- Carries the drive from one gear to the next on each side of a pool robot, without changing speed or direction of the driven shaft.
- Neighbours: two gears of 34 teeth, module 2, pressure angle 20 degrees, 8 mm wide. From this gear's axis their centres lie 66.5 mm to either side and 14.4 mm lower.
- Turns on a fixed 8 mm stainless pin, between two faces 8.6 mm apart.
- 106 rpm in both directions; at worst 1.42 N m passes through it.
- Runs flooded in pool water with some sand, never greased.
- Two per robot, 60,000 a year.

The neighbours' centres are √(66.5² + 14.4²) = 68 mm away, which is the pitch diameter of 34 teeth at module 2. So this gear has 34 teeth as well.

The tooth force is 1.42/0.034 = 42 N, about 7 MPa at the root over 8 mm of face. Acetal carries that easily, and it slides on wet stainless steel without grease. The pin sees both tooth forces, some 80 N, or 80/(8 × 8) = 1.3 MPa in the bore. No separate bush is needed.

I mould it with its teeth in one mould half. The bore is 8.2 mm, which leaves room for water and fine grit. Between a 14 mm hub and the rim, the web is only 3 mm thick and sits in the middle, so the gear cools evenly and stays flat. Each tooth is thinned by 0.2 mm for backlash. The 8 mm width leaves 0.6 mm of end play.

The model, in CadQuery:

```python
"""Idler gear."""

import math
import cadquery as cq

MODULE, PRESSURE_ANGLE, BACKLASH = 2, 20, 0.4
GEAR_TEETH = 34
FACE = 8  # width of the gears' teeth


def polar(radius, degrees):
    return radius * math.cos(math.radians(degrees)), radius * math.sin(math.radians(degrees))


def turned(corners):
    """An outline (radius, z) revolved about Z."""
    return cq.Workplane("XZ").polyline(corners).close().revolve(360, (0, 0, 0), (0, 1, 0))


def teeth(count, tip, root, thinner):
    """Involute teeth, the first on +x; each flank is one arc. tip and root are radii."""
    pitch = MODULE * count / 2
    base = pitch * math.cos(math.radians(PRESSURE_ANGLE))
    low, step = max(base, root), 360 / count
    middle = (low + tip) / 2

    def involute(r):
        a = math.acos(min(base / r, 1))
        return math.tan(a) - a

    def spot(r, side, k):
        half = (math.pi * MODULE / 2 - thinner) / 2 / pitch + involute(pitch) - involute(r)
        return polar(r, k * step + side * math.degrees(half))

    profile = cq.Workplane("XY").moveTo(*spot(root, -1, 0))
    for k in range(count):
        if low > root:
            profile = profile.lineTo(*spot(low, -1, k))
        profile = (
            profile.threePointArc(spot(middle, -1, k), spot(tip, -1, k))
            .lineTo(*spot(tip, 1, k))
            .threePointArc(spot(middle, 1, k), spot(low, 1, k))
        )
        if low > root:
            profile = profile.lineTo(*spot(root, 1, k))
        profile = profile.threePointArc(polar(root - 0.1 * MODULE, (k + 0.5) * step), spot(root, -1, k + 1))
    return profile.close()


IDLER_PIN = (8, 18)


def spur(count):
    return teeth(count, MODULE * (count / 2 + 1), MODULE * (count / 2 - 1.15), BACKLASH / 2)


def gear_blank(count, hub, web):
    """A moulded spur gear with its web in the middle."""
    rim = MODULE * (count / 2 - 1.25) - 3
    return (
        spur(count)
        .extrude(FACE)
        .cut(turned([(hub / 2, -1), (rim, -1), (rim - 0.3, (FACE - web) / 2), (hub / 2 + 0.3, (FACE - web) / 2)]))
        .cut(turned([(hub / 2, FACE + 1), (rim, FACE + 1), (rim - 0.3, (FACE + web) / 2), (hub / 2 + 0.3, (FACE + web) / 2)]))
    )


def make_idler_gear():
    bore, lead = IDLER_PIN[0] + 0.2, 0.4
    return (
        gear_blank(GEAR_TEETH, 14, 3)
        .faces("<Z")
        .workplane(origin=(0, 0, 0))
        .cskHole(bore, bore + 2 * lead, 90)
    )


result = make_idler_gear()
```
